Over the hollow drive in a robot's shoulder, one bracket holds the rising cable bundle, two sockets and a circuit board. Datum: the joint axis and the bracket's underside; x, y and height in mm.

- Stands on three M4 spacers at (−28, 0) and (21.5, ±18).
- The 20 mm bundle rises on the axis and twists ±130° below. Its clip screws on with M5 at x −22, height 50.5, against a face at y −12.5.
- The bundle, now 18 mm, then arches over and leans down, 37° off vertical. A second clip, centred at x −66.4, height 68.8, needs M5 at x −48.9, height 55.6, on the same face.
- Power socket, 42 × 18, at (41, −45): M3 at y −32.5 and −57.5. Encoder socket, 28 × 11, at (−34, 31): M3 at y 22 and 40.
- The drive's own leads to these sockets, 5 mm and 4.5 mm thick, rise from below at (0, −45) and (0, 31) and need a free way up.
- Board, 76 × 64, centred at (68, 18): M3 spacers at ±34, ±28 from its centre.
- It must go round the bundle. Dry, under a cover. 300 a year.

Both clips want the same upright face and everything else lies flat, so one sheet with one bend does it. It is 3 mm mild steel, laser-cut, bent, tapped and zinc plated. The thickness takes M3 and M5 threads directly, without loose nuts under a cover.

A slot 30 mm wide runs from the axis to one edge, so the plate goes round the 20 mm bundle. The upright stands beside the slot. A flag reaches from it past the axis, to x 8, and backs the first clip; its end is free, so the bundle can be led round it. The upright then rises to about 81.5 mm and leans outward behind the second clip.

One wing carries the power socket and another the encoder socket. The board's wing has a 54 × 46 mm window that saves weight and leaves a frame for the four spacers.

The model, in CadQuery:

```python
"""J1 plug plate."""

import math
import cadquery as cq

CLEAR = {3: 3.4, 4: 4.5, 5: 5.5}


def circle_of(d, count, start=0):
    return [(d / 2 * math.cos(a), d / 2 * math.sin(a)) for a in (math.radians(start + 360 * k / count) for k in range(count))]


def pairs(*spots):
    return [(x, side * y) for x, y in spots for side in (1, -1)]


def around(centre, spots):
    return [(centre[0] + x, centre[1] + y) for x, y in spots]


SEAT_H = 9
STATOR_SEAT = 23
WINDING = 6
WINDING_GAP, SHIELD_PILOT = 2, 3  # air between the end turns and earthed metal; how far the end shield enters the housing
COVER_TOP = 34
CLAMP_SPAN, CLAMP_POST, CLAMP_T, CLAMP_BEND = 56, 12, 3, 3
PLATE_POSTS = [circle_of(CLAMP_SPAN, 1, angle)[0] for angle in (180, -40, 40)]
CLIP_W = 15
CLIP_WALL = 2.5
CLIP_ARM = 22
CLIP_Z = 50.5
ENCODER_LEAD = 31
ENCODER_PLUG = (28, 11, 10)
PLUG_FRONT = 20
PLUG_EAR = 3.5

# The shoulder drive; seam and seat count from the floor, the other heights from the seat
seam, spline_h, race_h, brim_h = 220, 15, 24, 4
stator, stack, bundle, power_plug = 104, 45, 20, (42, 18, 15)
seat = seam + SEAT_H
iron = spline_h + race_h + brim_h + STATOR_SEAT
lid = iron + stack + WINDING + WINDING_GAP + SHIELD_PILOT + COVER_TOP
power_lead = stator / 2 - 7
clip_face = bundle / 2 + CLIP_WALL


def plug_ears(size):
    return pairs((0, size[1] / 2 + PLUG_EAR))


ARCH_TOP, ARCH_X, ARCH_LEAN = 485, (-52, -78), 37  # under the cap the harness turns over, and leans down to the beam
ARCH_BEND = cq.Location((ARCH_X[0], 0, ARCH_TOP), (0, 180 + ARCH_LEAN, 0))
ARCH_CLIP = ARCH_BEND * cq.Location((0, 0, 24))
BATTERY_BOARD = (76, 64)
BATTERY_AT = (68, 18)
BATTERY_SCREWS = pairs((34, 28), (-34, 28))


def rounding(before, corner, after, radius):
    """Where an arc of that radius leaves the first leg of a corner, its middle, and where it meets the second."""
    u, v = (before - corner).normalized(), (after - corner).normalized()
    half = math.acos(u.dot(v)) / 2
    leg = radius / math.tan(half)
    spots = corner + u * leg, corner + (u + v).normalized() * (radius / math.sin(half) - radius), corner + v * leg
    return [(p.x, p.y) for p in spots]


def outline(flat, corners):
    """A closed wire with rounded corners (x, y, radius), drawn on a workplane."""
    points = [cq.Vector(x, y) for x, y, _ in corners]
    arcs = [rounding(a, p, b, c[2]) for a, p, b, c in zip(points[-1:] + points[:-1], points, points[1:] + points[:1], corners)]
    flat = flat.moveTo(*arcs[-1][2])
    for (_, _, radius), (start, middle, end) in zip(corners, arcs):
        flat = flat.lineTo(*start)
        if radius:
            flat = flat.threePointArc(middle, end)
    return flat.close()


# The middles of the power plug and of the encoder plug
power_x, power_y = power_at = (PLUG_FRONT + power_plug[0] / 2, -power_lead)
encoder_x, _ = encoder_at = (-PLUG_FRONT - ENCODER_PLUG[0] / 2, ENCODER_LEAD)

fold, near, left, throat = CLAMP_BEND - clip_face, power_y - power_plug[1] / 2 - PLUG_EAR - 6, -62, 15
(x, y), (long, wide), floor = BATTERY_AT, BATTERY_BOARD, seat + lid + CLAMP_POST

# A flat base, open to one side, so that it goes round the harness, with a wing for each plug and the battery board
corners = [
    (left, fold, 0), (-throat, fold, 0), (-throat, throat, 14), (throat, throat, 14),
    (throat, near, 5), (power_x + 7, near, 5),
    (power_x + 7, y - wide / 2 - 2, 5), (x + long / 2 + 2, y - wide / 2 - 2, 6),
    (x + long / 2 + 2, y + wide / 2 + 2, 6), (throat, y + wide / 2 + 2, 6), (throat, 26, 5),
    (-13, 26, 5), (-13, 46, 5), (encoder_x - 7, 46, 5), (left, 10, 10),
]
window = cq.Workplane("XY").center(x, y).rect(long - 22, wide - 18).extrude(CLAMP_T).edges("|Z").fillet(8)
screws = cq.Workplane("XY").pushPoints(PLATE_POSTS).circle(CLEAR[4] / 2).extrude(CLAMP_T)
threads = around(power_at, plug_ears(power_plug)) + around(encoder_at, plug_ears(ENCODER_PLUG)) + around(BATTERY_AT, BATTERY_SCREWS)
threaded = cq.Workplane("XY").pushPoints(threads).circle(3 / 2).extrude(CLAMP_T)
base = outline(cq.Workplane("XY"), corners).extrude(CLAMP_T).cut(window).cut(screws).cut(threaded)

# The bend along the -y edge
foot = CLAMP_BEND + CLAMP_T
bend = (
    cq.Workplane("XZ", origin=(0, fold, 0))
    .polyline([(left, 0), (-throat, 0), (-throat, CLAMP_T), (left, CLAMP_T)])
    .close()
    .revolve(90, (0, foot), (-1, foot))
)

# An upright beside the harness, with flags that back the P-clips
low, top = CLIP_Z - CLIP_W / 2 - 2, CLIP_Z + CLIP_W / 2 + 2
middle_x, _, middle_z = ARCH_CLIP.toTuple()[0]
screw_x, _, screw_z = (ARCH_CLIP * cq.Location((-CLIP_ARM, 0, 0))).toTuple()[0]
post = [
    (left, foot, 0), (-throat, foot, 0), (-throat, low, 4), (8, low, 3), (8, top, 3),
    (-30, top, 8), (middle_x + 2, middle_z - floor + 14, 4),
    (middle_x - 14, middle_z - floor - 6, 4), (left, top - 18, 8),
]
beside = cq.Workplane("XZ", origin=(0, -clip_face, 0))
clips = beside.pushPoints([(-CLIP_ARM, CLIP_Z), (screw_x, screw_z - floor)]).circle(5 / 2).extrude(CLAMP_T)
upright = outline(beside, post).extrude(CLAMP_T).cut(clips)

result = base.union(bend).union(upright)
```
